Meter blades, 19 x 2.4 mm, plug into jaws that are 19 long and open at both ends. The meter has an upper and a lower row of blades, so a stop at the outer end of each jaw keeps both rows in place. Design that stop.

Datum: the jaw's screw axis, and the face on which the stop lies.
- That face is flat for 5.2 to each side; beyond, a spring's arms rise.
- An M5 screw passes through. A nut, 10 wide and reaching 7 toward the outer end, clamps the stop from above.
- The blade is centred on the axis, its outer edge 9.5 away. It may shift by 0.5 at most.
- The jaw's lips are 34.7 above the face. The blade should enter them before it can meet the stop.
- A meter offered up askew must slide past without catching.
- It carries no current, but sits in damp air.
- 120,000 a year, six to a socket.

What is asked for is a fence 0.5 beyond the blade's edge, held under a nut that is there anyway. An L-shaped tab does it, pierced, bent and parted from DC01 strip in a progressive die. Plain steel will do, as no current flows through it; zinc plating keeps rust off.

The foot is 10 wide, to lie between the spring's arms. Its flat runs 7.5 toward the outer end, so the nut, which reaches 7, clears the bend. With an inner radius of 2.5 that puts the upright's face 10 from the axis.

The upright is 33 high and so ends 1.7 below the jaw's lips, and the blade finds the jaw first. Its nose is rounded at 4.5, leaving no corner at its sides for an askew blade to catch on. The jaw's open ends don't centre the blade lengthwise, though: with a square top edge, one offered more than 0.5 too far out would land on the 2.5 thick top. So the edge that faces the blade has a bevel of 1.5 at 45 degrees, coined in the die ahead of the bend; it leads in a blade that is up to 2 off centre.

At 2.5 thick, and a yield taken as 140 MPa, the upright stands a side push of 140 x 10.4 / 31.75 = 46 N at its tip, with the lever taken down to the foot.

The part in build123d (millimetres):

```python
"""Blade guide. A flat, round-nosed tab that keeps the blade from leaving the jaw's end."""

from build123d import *

M5_CLEAR = 5.5
GUIDE_W, GUIDE_T, GUIDE_H, GUIDE_FOOT, GUIDE_R, GUIDE_LEAD = 10, 2.5, 33, 7.5, 4.5, 1.5
GUIDE_RUN = [2 * GUIDE_FOOT, (90, GUIDE_T), GUIDE_H - 2 * GUIDE_T]


def strip(run, t, start, heading=0):
    """The section of a strip whose middle line follows a run."""
    with BuildSketch() as section:
        with BuildLine():
            at, way = Vector(start), Vector(1, 0).rotate(Axis.Z, heading)
            for step in run:
                edge = JernArc(at, way, step[1] + t / 2, step[0]) if isinstance(step, tuple) else Line(at, at + way * step)
                at, way = edge @ 1, edge % 1
        trace(line_width=t)
    return section.sketch


with BuildPart() as guide:
    with BuildSketch(Plane.XZ):
        add(strip(GUIDE_RUN, GUIDE_T, (-GUIDE_FOOT, GUIDE_T / 2)))
    extrude(amount=GUIDE_W / 2, both=True)
    fillet(guide.faces().sort_by(Axis.Z)[-1].edges().filter_by(Axis.Y, reverse=True), GUIDE_R)
    with BuildSketch(Plane.XZ), Locations((GUIDE_FOOT + GUIDE_T, GUIDE_H)):  # a coined bevel leads in a blade that is offered too far out
        Polygon((-1, 1), (-1, -GUIDE_LEAD - 1), (GUIDE_LEAD + 1, 1), align=None)
    extrude(amount=GUIDE_W / 2, both=True, mode=Mode.SUBTRACT)
    Hole(M5_CLEAR / 2)

result = guide.part
```
